- Upper half of a drone's fixed inner arm; it holds the top of the hinge for the folding outer arm.
- Datum: hinge axis; u outward along the arm, v to its left from above, z from the floor; mm.
- Lower half: rim z 22, 20 wide at the root; +v edge through (1.6, 7.5), (6, 5). Root cut 23.3 from the axis, skewed 30°, longer toward −v.
- Hinge post below: 5 wide, top z 19, with a 1.6 screw hole.
- Second post: (−12.5, 1.7), top z 20.9, with a seat 3.1 wide and 1 deep over a 1.6 hole.
- Outer arm: eye with 5.2 bore, z 17.3 to 25.4; arm 9 wide; swings 120° toward −v and must turn freely.
- A leaf spring, top z 20.9, runs from the second post to the eye and must stay down. Two motor leads pass on the +v side.
- Loads: 0.45 N lift, 35.5 out; 1.1 J in a fall.
- Propeller overhead from z 41. No side cores.
- 400,000 a year.

The eye must turn freely however hard the screws are driven. A long 5 mm post therefore comes down from the roof and lands on the lower post at z 19. The screw clamps post to post, while a 6.8 mm thrust ring stops 0.15 mm above the eye. The post gives the eye 0.1 mm of play a side.

A second boss, 3 mm at its end, stands 1 mm deep in the other post, so cover and lower half bend as one beam. A rib from it ends 0.2 mm above the leaf spring, keeps it down and keeps the leads out of the arm's way.

The −v side is open up to z 25.6 for the swinging arm; the +v side stays closed, with a solid shoulder at the tip.

It is an ABS moulding with 1 mm walls, and everything inside draws straight down. A dimple 0.15 mm deep on the ridge takes the gate's scar.

The model, in build123d:

```python
"""Arm cover B."""

import functools
import math
from build123d import *

HULL_WALL = 1.0
DRAFT, CORE_DRAFT, SHELL_DRAFT = 1.0, 0.6, 2.0
PILOT_D = 1.1
BOSS_D = 3.0
POST_D = 5.0
NEST = 1.0
FOLD = 120.0
SEAM_Z = 22.0
STUB_TIP, STUB_TIP_HALF, STUB_KNEE, STUB_HALF, STUB_SPREAD = 6.0, 5.0, 1.6, 7.5, 0.1
COVER_NOSE = [(STUB_TIP, STUB_TIP_HALF), (STUB_KNEE, STUB_HALF)]  # corners on the pocket's side
STUB_ROOT, STUB_SKEW = 23.3, 30.0  # the root is cut along the body
STUB_BEVEL_Z, STUB_TOP_Z, STUB_BEVEL, STUB_FALL = 26.1, 28.0, 35.0, 4.0  # the top falls away from a ridge
DIMPLE_U, DIMPLE_D, DIMPLE_DEEP = -10.5, 1.4, 0.15  # takes the scar of the gate
POCKET_END, POCKET_TOP_Z = -12.5, 25.6
PIVOT_D = 5.0
PIVOT_SPLIT_Z = 19.0
THRUST_D, EYE_FLOAT = 6.8, 0.15  # the pivot screw draws post onto post, and the eye turns freely between the thrust rings
STOP_END = 5.4
LEAF_T, LEAF_W, LEAF_BEND_R, LEAF_Z = 0.3, 3.8, 1.2, 17.1
LEAF_TIP, LEAF_RAMP, LEAF_L, LEAF_ROOT, LEAF_HOOK = 0.6, 0.6, 10.0, 5.0, 2.2
LEAF_KNEE = 8.0
DETENT = 0.8
DETENT_FLANK = 45.0
LEAF_TOP_Z = LEAF_Z + LEAF_W
ARM_HALF = 4.5
ARM_TOP_Z = 25.4
CAM_R = 4.5


def polar(r, angle):
    return r * math.cos(math.radians(angle)), r * math.sin(math.radians(angle))


def outline(corners, inset=0.0):
    """A sketch through corners (x, y, radius), anticlockwise, drawn in by inset."""
    points, bends = [Vector(x, y) for x, y, _ in corners], []
    for k, (here, (_, _, r)) in enumerate(zip(points, corners)):
        come, go = (here - points[k - 1]).normalized(), (points[(k + 1) % len(points)] - here).normalized()
        turn = math.atan2(come.cross(go).Z, come.dot(go))
        left = Vector(0, 0, 1).cross(come + go).normalized()
        tip = here + left * (inset / math.cos(turn / 2))
        r = r and max(r - math.copysign(1, turn) * inset, 0.4)
        run, sag = r * math.tan(abs(turn) / 2), math.copysign(r / math.cos(turn / 2) - r, turn)
        bends.append((tip - come * run, tip + left * sag, tip + go * run, r))
    with BuildSketch(mode=Mode.PRIVATE) as sketch:
        with BuildLine():
            for k, (start, middle, end, r) in enumerate(bends):
                Line(bends[k - 1][2], start)
                if r:
                    ThreePointArc(start, middle, end)
        make_face()
    return sketch.sketch


def disc(d, *spots):
    with BuildSketch(mode=Mode.PRIVATE) as sketch:
        with Locations(*(spots or [(0, 0)])):
            Circle(d / 2)
    return sketch.sketch


def panel(x0, x1, y0, y1, r=0.0):
    (x0, x1), (y0, y1) = sorted((x0, x1)), sorted((y0, y1))
    return outline([(x0, y0, r), (x1, y0, r), (x1, y1, r), (x0, y1, r)])


def prism(sketch, z0, z1, draft=DRAFT, mode=Mode.ADD):
    """The sketch, laid at height z0 and extruded to z1, its sides leaning in by draft."""
    faces = [Pos(0, 0, z0) * (f if (f.normal_at().Z > 0) == (z1 > z0) else -f) for f in sketch.faces()]
    return extrude(faces, abs(z1 - z0), taper=draft, mode=mode)


def hollow(sketch, z0, z1, draft=DRAFT):
    return prism(sketch, z0, z1, draft, Mode.SUBTRACT)


def lean(height, draft):
    return height * math.tan(math.radians(draft))


def turned(profile, mode=Mode.ADD, at=(0, 0)):
    """The profile (radius, z), revolved about a vertical axis."""
    with BuildSketch(Plane.XZ, mode=Mode.PRIVATE) as sketch:
        Polygon(*profile, align=None)
    return revolve((Pos(*at) * sketch.sketch).faces(), Axis((*at, 0), (0, 0, 1)), mode=mode)


def pilots(spots, z0, z1, d=PILOT_D):
    """Holes for thread-forming screws, each with a lead-in at z0."""
    way = math.copysign(1, z1 - z0)
    for spot in spots:
        turned([(0, z0), (d / 2 + 0.15, z0), (d / 2, z0 + 0.3 * way), (d / 2, z1), (0, z1)], Mode.SUBTRACT, spot)


def stub_outline(inset=0.0, longer=0.0, nose=COVER_NOSE):
    """An inner arm from above; its root is cut parallel to the body's side."""
    c, s = polar(1, STUB_SKEW)
    half = lambda u: STUB_HALF + STUB_SPREAD * (STUB_KNEE - u)
    root = lambda side: (-STUB_ROOT - longer - side * s * half(0)) / (c - side * s * STUB_SPREAD)
    return outline([(root(-1), -half(root(-1)), 0), (STUB_KNEE, -STUB_HALF, 0), (STUB_TIP, -STUB_TIP_HALF, 0),
                    *[(u, v, 0) for u, v in nose], (root(1), half(root(1)), 0)], inset)


def pocket_outline():
    """What the outer arm sweeps; its straight side is the open stop."""
    stop, far, wide = -ARM_HALF - 0.05, STUB_TIP + 2, STUB_HALF + 3
    return outline([(POCKET_END, stop, 0), (STOP_END, stop, 0), (STOP_END + 1.3, stop - 2, 0), (far, stop - 2, 0), (far, wide, 0), (POCKET_END, wide, 0)])


def shoulder_outline():
    """The solid shoulder behind the open stop."""
    return stub_outline(0.6) & panel(STUB_KNEE - 0.2, STUB_TIP, -STUB_HALF, 0.1 - ARM_HALF)


@functools.cache
def cover_body(inset=0.0, longer=4.0):
    """The outside of an arm cover, or with inset the room in it."""
    bevel_z = STUB_BEVEL_Z - inset * 0.3
    with BuildPart(mode=Mode.PRIVATE) as body:
        prism(stub_outline(inset, longer), SEAM_Z, bevel_z, SHELL_DRAFT)
        prism(stub_outline(inset + lean(bevel_z - SEAM_Z, SHELL_DRAFT), longer), bevel_z, STUB_TOP_Z + 0.1, STUB_BEVEL)
        with BuildSketch(Plane.YZ):
            ridge, wide = STUB_TOP_Z - inset, 2 * STUB_HALF
            Polygon((0, ridge), (-wide, ridge - lean(wide, STUB_FALL)), (-wide, SEAM_Z - 1), (wide, SEAM_Z - 1), (wide, ridge - lean(wide, STUB_FALL)), align=None)
        extrude(amount=2 * STUB_ROOT, both=True, mode=Mode.INTERSECT)
    return body.part


def root_end():
    return Rot(0, 0, STUB_SKEW) * panel(-STUB_ROOT - 15, -STUB_ROOT, -25, 40)


def leaf_place():
    """x points from the elbow to the detent leaf's nose."""
    return Rot(0, 0, 180 + FOLD / 2)


def leaf_runs():
    """The leaf from its tip to its hook: each straight and the bend after it, anticlockwise."""
    r = LEAF_BEND_R + LEAF_T / 2
    long = LEAF_L - (2 * r + LEAF_RAMP) * polar(1, DETENT_FLANK)[0]
    return [(LEAF_TIP, 2 * DETENT_FLANK), (LEAF_RAMP, -DETENT_FLANK), (long, -LEAF_KNEE), (LEAF_ROOT, -90), (LEAF_HOOK, 0)]


def leaf_stations():
    """Where each straight and each bend of the leaf's middle line begins, x along it; the last is the hook's end."""
    r = LEAF_BEND_R + LEAF_T / 2
    here = Location((CAM_R - DETENT + LEAF_BEND_R + LEAF_T, 0), 270 - DETENT_FLANK) * Pos(-LEAF_TIP, -r)
    stations = [here]
    for length, turn in leaf_runs():
        side = math.copysign(r, turn)
        stations += [here := here * Pos(length, 0), here := here * Pos(0, side) * Rot(0, 0, turn) * Pos(0, -side)]
    return stations[:-1]


def beside_leaf(station, along, across):
    """A spot at the elbow, measured from a station of the leaf."""
    return tuple((leaf_place() * leaf_stations()[station] * Pos(along, across)).position)[:2]


def cover_screw():
    """Its post is the leaf's fulcrum."""
    return beside_leaf(5, 0, (POST_D + LEAF_T) / 2)


hand = -1

roof_z, rib_z = STUB_TOP_Z - HULL_WALL + 0.1, LEAF_TOP_Z + 0.2
u, v = cover_screw()
with BuildPart() as cover:
    add(cover_body())
    add(cover_body(HULL_WALL, 7.0), mode=Mode.SUBTRACT)
    hollow(root_end(), STUB_TOP_Z + 1, SEAM_Z - 1)
    prism(shoulder_outline(), STUB_BEVEL_Z + 0.6, SEAM_Z, 0)
    hollow(pocket_outline(), SEAM_Z, POCKET_TOP_Z)
    # the long post of the pivot, with its thrust ring
    prism(disc(THRUST_D), roof_z, ARM_TOP_Z + EYE_FLOAT)
    turned([(0, roof_z), (PIVOT_D / 2, roof_z), (PIVOT_D / 2, ARM_TOP_Z), (PIVOT_D / 2 - 0.06, PIVOT_SPLIT_Z + 0.3), (PIVOT_D / 2 - 0.36, PIVOT_SPLIT_Z), (0, PIVOT_SPLIT_Z)])
    # a screw boss that makes one beam of cover and body; its ribs keep the leads out of the pocket, keep the leaf down, and brace it
    prism(disc(BOSS_D + 0.15, (u, v)), roof_z, LEAF_TOP_Z - NEST, CORE_DRAFT)
    prism(panel(u, -CAM_R - 1.3, v - 0.6, v + 0.6), roof_z, rib_z, CORE_DRAFT)
    prism(Location((u, v), FOLD / 2) * panel(0, POST_D / 2 + 1, -0.6, 0.6), roof_z, rib_z, CORE_DRAFT)
    prism(panel(u - 0.6, u + 0.6, -STUB_HALF, v), roof_z, POCKET_TOP_Z - 0.4, CORE_DRAFT)
    pilots([(0, 0)], PIVOT_SPLIT_Z, roof_z - 0.3)
    pilots([(u, v)], LEAF_TOP_Z - NEST, roof_z - 0.3)
    hollow(disc(DIMPLE_D, (DIMPLE_U, 0)), STUB_TOP_Z, STUB_TOP_Z - DIMPLE_DEEP, 0)
    if hand < 0:
        mirror(about=Plane.XZ, mode=Mode.REPLACE)

result = cover.part
```
